We need a wheel that spreads oil on a rack as a carriage travels past it. The rack is module 2 with a 20° pressure angle and is 24 mm high. The wheel turns freely on a fixed upright axle, 18 mm from the rack's pitch line. The axle's journal is 11.8 mm in diameter and 10.5 mm long between two shoulders, and it starts 4 mm below the rack's top. Oil comes out of a 2 mm cross hole near the middle of the journal and has to find its way to the teeth. The rack drives the wheel at up to 0.94 m/s. There is no other load. It is a wearing part, changed on site; production takes 60 a year.

Oil has to soak from the bore to the rim, so the wheel itself is the wick: wool felt, laser-cut from sheet. No mould is needed for 60 a year, and a worn wheel is cheap to replace.

With the axle 18 mm from the pitch line, the pitch diameter is 36 mm, which gives 18 teeth of module 2. The teeth are cut without backlash, so the soft flanks wipe the rack's flanks. A smooth roller would touch only the tips.

The wheel is 10 mm thick on a 10.5 mm journal, and its bore is 12 mm on 11.8 mm, so it turns freely. At 0.94 m/s it makes 0.94 / (π x 0.036) = 8.3 turns a second. It touches less than half of the rack's height. The oil reaches the lower part by running down the teeth; the top 4 mm get only what creeps up.

CAD program (CadQuery, mm):

```python
"""Felt wheel."""

import math
import cadquery as cq


def polar(radius, angle):
    return radius * math.cos(math.radians(angle)), radius * math.sin(math.radians(angle))


MODULE, TEETH, WIDTH = 2, 18, 10
PRESSURE_ANGLE = 20


def tooth_flank(module, teeth, backlash):
    """Radius and half angle of an involute tooth at its root, base circle, middle and tip."""
    pitch_r, angle = module * teeth / 2, math.radians(PRESSURE_ANGLE)
    base, root, tip = pitch_r * math.cos(angle), pitch_r - 1.25 * module, pitch_r + module
    involute = lambda a: math.tan(a) - a
    half = lambda r: math.degrees((math.pi * module / 2 - backlash) / (2 * pitch_r) + involute(angle) - involute(math.acos(min(base / r, 1))))
    start = max(base, root + 0.1 * module)
    return [(r, half(r)) for r in (root, start, 0.6 * start + 0.4 * tip, tip)]


def toothed(module, teeth, backlash):
    flank = tooth_flank(module, teeth, backlash)
    root, root_half = flank[0]
    outline = cq.Workplane("XY").moveTo(*polar(root, -root_half))
    for k in range(teeth):
        middle = 360 * k / teeth
        rise, fall = ([polar(r, middle + side * half) for r, half in flank] for side in (-1, 1))
        if k > 0:
            outline = outline.lineTo(*rise[0])
        outline = (
            outline.lineTo(*rise[1])
            .threePointArc(rise[2], rise[3])
            .threePointArc(polar(flank[3][0], middle), fall[3])
            .threePointArc(fall[2], fall[1])
            .lineTo(*fall[0])
        )
    return outline.close()


FELT_BORE = 12

wheel = (
    toothed(MODULE, TEETH, backlash=0)
    .extrude(WIDTH)
    .faces(">Z")
    .workplane(origin=(0, 0, 0))
    .hole(FELT_BORE)
)

result = wheel
```
